A drone's release servo turns a hook shaft some way behind it through two equal cranks. This part joins them.

- Datum: the servo's axis. The hook shaft lies 80 mm aft and 2.5 mm higher, parallel to it.
- Both crank pins are at radius 9 mm and must stay parallel. They turn from 40° above aft to 40° above forward.
- The pins are 4 mm in diameter, with 3 mm between the crank's face and the screw's head.
- The hook shaft, 4.92 mm in diameter, crosses the link's plane. So does a 5.2 mm screw head on the servo's axis.
- To release, the servo pulls with 110 N, or 360 N if the hooks jam. It is pushed when the empty hooks turn back, and when a thumb turns the hook shaft and the unpowered servo with it.
- It should be light and cheap, at 500 a year.

For equal cranks to stay parallel, the holes must be as far apart as the two axes: √(80² + 2.5²) = 80.04 mm.

Width is limited by the shaft. With the hooks shut, the link's centreline passes 5.6 mm from the shaft's axis. A bar 4.5 mm wide clears the shaft by 0.9 mm. The ends swell to 8 mm round the pins, where nothing is in the way.

The pins' 3 mm shoulders take a 2.5 mm sheet with 0.5 mm of play. I use aluminium 6061-T6, drilled and routed, then anodised against wear by the pins. In a jam, 360 N gives 32 MPa in the bar and 37 MPa beside the 4.1 mm holes, which the aluminium bears easily.

Pushing decides the material. Phenolic laminate would be lighter, but with a modulus of 7 GPa and free ends, this bar would bow at about 63 N. Empty hooks need far less, but a jam on the return stroke would bend it, and so would an unpowered servo that resists the thumb with more than 0.35 N m. The stalled servo pushes as hard as it pulls, with up to 360 N, which is nearly six times what the laminate stands. At 69 GPa the aluminium bows only at about 620 N, 1.7 times the servo's push. Against the thumb, that is 3.4 N m at the servo. The link weighs 2.7 g.

CAD program (OpenSCAD, mm):

```openscad
// Link. The origin is the centre of the hole for the servo crank's pin, not the servo's axis; x runs to the hole for the hook shaft's pin.

$fn = 96;

PLATE_T = 2.5;  // aluminium 6061-T6 sheet: laminate would bow under the servo's push
SERVO_Y = -80;
SERVO_Z = -31;
HOOK_Z = -28.5;
LINK_L = norm([SERVO_Y, SERVO_Z - HOOK_Z]);
LINK_W = 4.5;
LINK_EYE = 4;
LINK_FILLET = 3;
PIVOT_D = 4;
PIVOT_PLAY = 0.1;
eps = 0.01;

module outline() {
    // round the inner corners where the bar meets the eyes
    offset(r = -LINK_FILLET) offset(delta = LINK_FILLET) {
        for (x = [0, LINK_L])
            translate([x, 0]) circle(r = LINK_EYE);
        translate([0, -LINK_W / 2]) square([LINK_L, LINK_W]);
    }
}

module link() {
    difference() {
        linear_extrude(height = PLATE_T) outline();
        for (x = [0, LINK_L])
            translate([x, 0, -eps])
                cylinder(h = PLATE_T + 2 * eps, d = PIVOT_D + PIVOT_PLAY);
    }
}

link();
```
